This is the bone between a humanoid robot's elbow drive and its arm twist drive. 24,000 are needed a year.

- Datum: where the elbow axis crosses the arm's centreline.
- Both drives are Ø70 with a flat rear face, a Ø24 pilot 2 mm high and four M4 bolts on Ø62, which reach 6 mm past that face.
- Elbow drive: rear face 32 mm inboard of the centreline.
- Twist drive: on the centreline, rear face 137 mm above the datum.
- Load: 10 kg held 331 mm beyond the elbow, plus 2.5 kg of forearm and hand, with the arm level in any direction.
- A 3.6 mm cable passes from one drive's bore to the other's.
- An elbow cap has two 4 mm studs, 27 mm either side of the elbow axis. Soft covers have pegs for 6 mm holes, 118 mm up, front and back.
- Room: 80 mm across inside the covers from 77 mm upward; at the elbow, 40 mm inboard.

The frame has to step from a plate beside the elbow drive to a flange across the arm. The narrow place is the neck just above the elbow drive: an open channel about 34 mm wide and 10 deep, with a section modulus near 140 mm³.

With the arm out sideways, load and forearm put about 44 N m there, or 315 MPa. Cast aluminium would yield. 42CrMo4 tempered to 34 HRC has more than three times that strength.

Investment casting forms the upright flange, the pockets and the thin walls in one piece, which milling would have to cut from a large block. Only seats, holes, threads and the cable slot are machined, and the seats are ground after tempering.

Both drive flanges are 6 mm thick, one and a half diameters of M4 thread. Above the neck the channel, with a 3 mm floor and walls from 2.9 mm at the rim, rises to brace the twist flange. One cross rib stiffens it. An 8 mm slot lets the cable through the neck.

The part in CadQuery (millimetres):

```python
"""Upper arm frame. The origin is on the elbow axis, 38 mm inboard of the brief's datum; x runs up the arm and z outboard."""

import math
import cadquery as cq

SHOULDER_FACE = 46
UPPER_ARM = 247
DRAFT, STOCK = 1.5, 0.5  # castings
RIB, FLOOR = 2.5, 3
PEG = 6
STUD = 4
LEAD_IN = 0.4

# The medium drive
DRIVE_D = 70
DRIVE_LENGTH = 64
PILOT = 24
SCREW = 4
TIE_PCD = 62
PLATE = 6  # thickness of the flange that the tie bolts go into
TIE = TIE_PCD / 2 * math.sqrt(0.5)
TIE_BOLTS = [(TIE, TIE), (-TIE, TIE), (-TIE, -TIE), (TIE, -TIE)]

ELBOW_CHEEK = DRIVE_LENGTH / 2 + PLATE
ARM_FRAME = UPPER_ARM - SHOULDER_FACE - DRIVE_LENGTH
ARM_PEG = 118
ELBOW_STUD = 27
ARM_UNDER = [(36, 0), (62, 10)]
ARM_TOP = [(36, PLATE + STOCK), (46, 14), (84, 28), (110, 46)]


def tan(angle):
    return math.tan(math.radians(angle))


def belt(workplane, *wheels):
    """The outline of a belt laid anticlockwise round wheels (x, y, radius); a negative radius is a hollow bend."""
    runs = []
    for (x0, y0, r0), (x1, y1, r1) in zip(wheels, wheels[1:] + wheels[:1]):
        a, b = cq.Vector(x0, y0), cq.Vector(x1, y1)
        way, k = (b - a).normalized(), (r0 - r1) / (b - a).Length
        out = way * k + cq.Vector(way.y, -way.x) * math.sqrt(1 - k * k)
        runs.append((a + out * r0, b + out * r1))
    path = workplane.moveTo(runs[0][0].x, runs[0][0].y)
    for (_, b), (c, _) in zip(runs, runs[1:] + runs[:1]):
        path = path.lineTo(b.x, b.y).tangentArcPoint((c.x, c.y), relative=False)
    return path.close()


def side_view(line, far):
    """All between a polyline (x, z) and the height far."""
    points = [(-500, line[0][1]), *line, (500, line[-1][1]), (500, far), (-500, far)]
    return cq.Workplane("XZ").polyline(points).close().extrude(100, both=True)


def arm_half(x):
    return 18 + (27 - 18) * (x - 80) / (ARM_FRAME - 80)


def ear():
    """The upright flange of the twist drive's mount, with draft and stock."""
    origin = (ARM_FRAME, 0, ELBOW_CHEEK)
    drop = ELBOW_CHEEK + 8
    corner = SCREW + 1
    half = TIE + corner
    foot = half + (drop + TIE) * tan(DRAFT) - 1
    rise = drop + half
    wedge = (
        cq.Workplane("XZ", origin=origin)
        .polyline([
            (STOCK, half + 1),
            (STOCK + rise * tan(1), -drop - 2),
            (-PLATE - drop * tan(1), -drop - 2),
            (-PLATE + half * tan(1), half + 1),
        ])
        .close()
        .extrude(100, both=True)
    )
    return belt(
        cq.Workplane("YZ", origin=origin),
        (TIE, TIE, corner), (-TIE, TIE, corner), (-foot, -drop, 1), (foot, -drop, 1),
    ).extrude(20, both=True).intersect(wedge)


# The casting, cored from above to a floor
height = max(z for _, z in ARM_TOP) + 1
end = ARM_FRAME - 5
body = belt(
    cq.Workplane("XY"),
    (0, 0, 35), (62, -47, -30), (end, 2.5 - arm_half(end), 3), (end, arm_half(end) - 2.5, 3), (62, 47, -30),
).extrude(height, taper=DRAFT)
body = body.intersect(side_view(ARM_TOP, -9))

# Pockets between cross ribs
floor = side_view([(x, z + FLOOR) for x, z in ARM_UNDER], 200)
mouth = cq.Plane(origin=(0, 0, height), xDir=(1, 0, 0), normal=(0, 0, -1))
stations = (44, 84, ARM_FRAME - 4)
wall = RIB + 1
for a, b in zip(stations, stations[1:]):
    half_a, half_b = (max(arm_half(x), 17) - wall for x in (a, b))
    x0, x1 = a + RIB / 2, b - RIB / 2
    bay = (
        cq.Sketch()
        .polygon([(x0, -half_a), (x1, -half_b), (x1, half_b), (x0, half_a), (x0, -half_a)])
        .vertices()
        .fillet(4)
    )
    pocket = cq.Workplane(mouth).placeSketch(bay).extrude(height, taper=DRAFT)
    body = body.cut(pocket.intersect(floor))

body = body.union(ear()).cut(side_view(ARM_UNDER, -20))

# Elbow mount: drive seat, pilot bore, tie bolt threads and holes for the cap's studs
elbow = cq.Workplane("XY", origin=(0, 0, PLATE))
body = body.cut(elbow.circle((DRIVE_D + 1) / 2).extrude(2))
body = (
    body.copyWorkplane(cq.Workplane("XY", origin=(0, 0, PLATE)))
    .pushPoints([(0, 0)])
    .cskHole(PILOT, PILOT + 2 * LEAD_IN, 90, depth=PLATE + 2)
    .pushPoints(TIE_BOLTS)
    .hole(SCREW, depth=PLATE + 4)
    .pushPoints([(0, -ELBOW_STUD), (0, ELBOW_STUD)])
    .hole(STUD, depth=PLATE + 1)
)

# Twist mount: drive flange, pilot bore and tie bolt threads
twist = cq.Workplane("YZ", origin=(ARM_FRAME, 0, ELBOW_CHEEK))
flange = (DRIVE_D + 1) / 2 + 12
body = body.cut(twist.rect(2 * flange, 2 * flange).extrude(6))
body = (
    body.copyWorkplane(cq.Workplane("YZ", origin=(ARM_FRAME, 0, ELBOW_CHEEK)))
    .pushPoints([(0, 0)])
    .cskHole(PILOT, PILOT + 2 * LEAD_IN, 90, depth=PLATE + 2)
    .pushPoints(TIE_BOLTS)
    .hole(SCREW, depth=PLATE + 4)
)

# Holes for the covers' pegs
pegs = cq.Workplane("XZ", origin=(ARM_PEG, 0, ELBOW_CHEEK)).circle(PEG / 2).extrude(40, both=True)

# Cable way
cable_way = cq.Workplane("XY", origin=(0, 0, -1)).center((44 + 58) / 2, 0).slot2D(58 - 44 + 8, 8).extrude(17)

result = body.cut(pegs).cut(cable_way)
```
